- A lift-off service door stands in an opening of a forklift's side wall. A latch holds its top. This part must keep its lower edge from coming out.
- Door: flat steel, 270 mm wide, 666 mm high, 6 mm thick, about 8 kg. It lies flush in a wall of the same thickness and stands on the opening's lower edge.
- Datum: the door's lower edge and its vertical centre line.
- Strips inside the wall, along both sides of the opening, begin 40 mm above the datum and 121 mm from the centre line.
- To remove the door, one person tips its top outward and lifts it.
- Load: a pull of 200 N at the lower edge.
- 400 a year, for indoor use.

The simplest answer is a tongue that reaches down behind the wall: no hinge, no loose parts, and the door comes away by hand.

I use a flat laser-cut strip of S235, 180 x 38 x 3 mm, with R3 corners. It is welded to the inside of the door. The lower 8 mm hang below the door's edge and catch the wall; the other 30 mm lie on the door and give room for the weld. The strip ends 10 mm below the side strips.

Eight millimetres is also the height by which the tipped door must be lifted. The 200 N pull on that lever gives 1,600 N mm over a section modulus of 270 mm³, about 6 MPa, so 3 mm is ample.

The part in OpenSCAD (millimetres):

```openscad
// Door hook. The origin is on the door's vertical centre line, 250 below its lower edge, which lies at y = DOOR_Z.

$fn = 96;

DOOR_Z = 250;

module panel(x0, x1, y0, y1, radius) {
    translate([x0 + radius, y0 + radius])
        offset(r = radius)
            square([x1 - x0 - 2 * radius, y1 - y0 - 2 * radius]);
}

linear_extrude(3)
    panel(-90, 90, DOOR_Z - 8, DOOR_Z + 30, 3);
```
